- Clamps an aluminium piston to a steel rod in a small air cylinder, and stops air leaking through the joint.
- Datum: the piston's face under the bolt's head; the rod lies toward -z. Sizes in mm.
- Piston: hole 5.5 through 2 of metal. On the head's side, a counterbore 8.6 across and 3.7 deep.
- Rod: plain hole 5.5 from z -2 to -7, then M5 thread to z -15.
- Room above: the cylinder's cap leaves a recess 11 across, with its floor at z 5.7.
- Seal: O-ring 6 x 1.5, working against the counterbore.
- Load: up to 436 N pulling the joint apart, once per cycle at 60 cycles a minute. The clamped faces will settle by some microns.
- Fitted with a hand torque wrench. 1,000 a year.

A standard cap screw has no groove for the O-ring, so this bolt is turned from cold-drawn 303 stainless, broached and passivated.

The pull comes back every cycle, so the clamp must stay well above 436 N. Tightened to 2.5 N m, an M5 thread gives about 2.5 / (0.2 x 0.005) = 2,500 N. A waist 3.9 mm across and 6.5 mm long stretches more than a full shank, and so keeps more of that clamp as the faces settle. It carries 2,500 / 11.95 = 209 MPa, before the twist of tightening; that is why the bar is cold-drawn. The shank is 13 mm long and puts 6 mm into the rod's thread. Threadlocker secures it.

The head is 8.5 mm across and 5 mm high, 0.7 mm short of the cap. Its groove has a 6.2 mm root, which squeezes the cord from 1.5 to 1.2 mm. The 3 mm hexagon socket leaves about 1.4 mm of metal under the groove.

The model, in CadQuery:

```python
"""Piston bolt. Tightened to 2.5 N m, with threadlocker: 2500 N, and 1400 once settled, against a pull of 436. The origin is the middle of the bearing face; the shank points to -z."""

import math
import cadquery as cq

M5 = (5, 0.8, 4.2)
DRILL_POINT = 140
LEAD = 0.4  # lead-in chamfers
HEAD_D, HEAD_H, BOLT_L = 8.5, 5, 13
HEAD_ROOT_D, HEAD_GROOVE_Z = 6.2, 1
BOLT_NECK_D, BOLT_NECK_L, BOLT_NECK_R = 3.9, 6.5, 0.5  # the waist's stretch keeps the clamp when the faces settle
SOCKET_AF, SOCKET_DEPTH, SOCKET_DRILLED = 3, 2.5, 3.2
GASKET_GROOVE_W = 1.9


def point_depth(d):
    return d / 2 / math.tan(math.radians(DRILL_POINT / 2))


r, shank, neck = HEAD_D / 2, M5[0] / 2, BOLT_NECK_D / 2
bolt = (
    cq.Workplane("XZ")
    .moveTo(0, -BOLT_L)
    .lineTo(neck, -BOLT_L)
    .lineTo(shank, shank - neck - BOLT_L)
    .lineTo(shank, -BOLT_NECK_L)
    .lineTo(neck + BOLT_NECK_R, -BOLT_NECK_L)
    .tangentArcPoint((-BOLT_NECK_R, BOLT_NECK_R))
    .lineTo(neck, -BOLT_NECK_R)
    .tangentArcPoint((BOLT_NECK_R, BOLT_NECK_R))
    .lineTo(r - LEAD, 0)
    .lineTo(r, LEAD)
    .lineTo(r, HEAD_GROOVE_Z)
    .lineTo(HEAD_ROOT_D / 2, HEAD_GROOVE_Z)
    .lineTo(HEAD_ROOT_D / 2, HEAD_GROOVE_Z + GASKET_GROOVE_W)
    .lineTo(r, HEAD_GROOVE_Z + GASKET_GROOVE_W)
    .lineTo(r, HEAD_H - LEAD)
    .lineTo(r - LEAD, HEAD_H)
    .lineTo(SOCKET_AF / 2, HEAD_H)
    .lineTo(SOCKET_AF / 2, HEAD_H - SOCKET_DRILLED)
    .lineTo(0, HEAD_H - SOCKET_DRILLED - point_depth(SOCKET_AF))
    .close()
    .revolve(360, (0, 0, 0), (0, 1, 0))
)

# socket for a 3 mm hexagon key
socket = (
    cq.Workplane("XY", origin=(0, 0, HEAD_H))
    .polygon(6, SOCKET_AF / math.cos(math.pi / 6))
    .extrude(-SOCKET_DEPTH)
)

result = bolt.cut(socket)
```
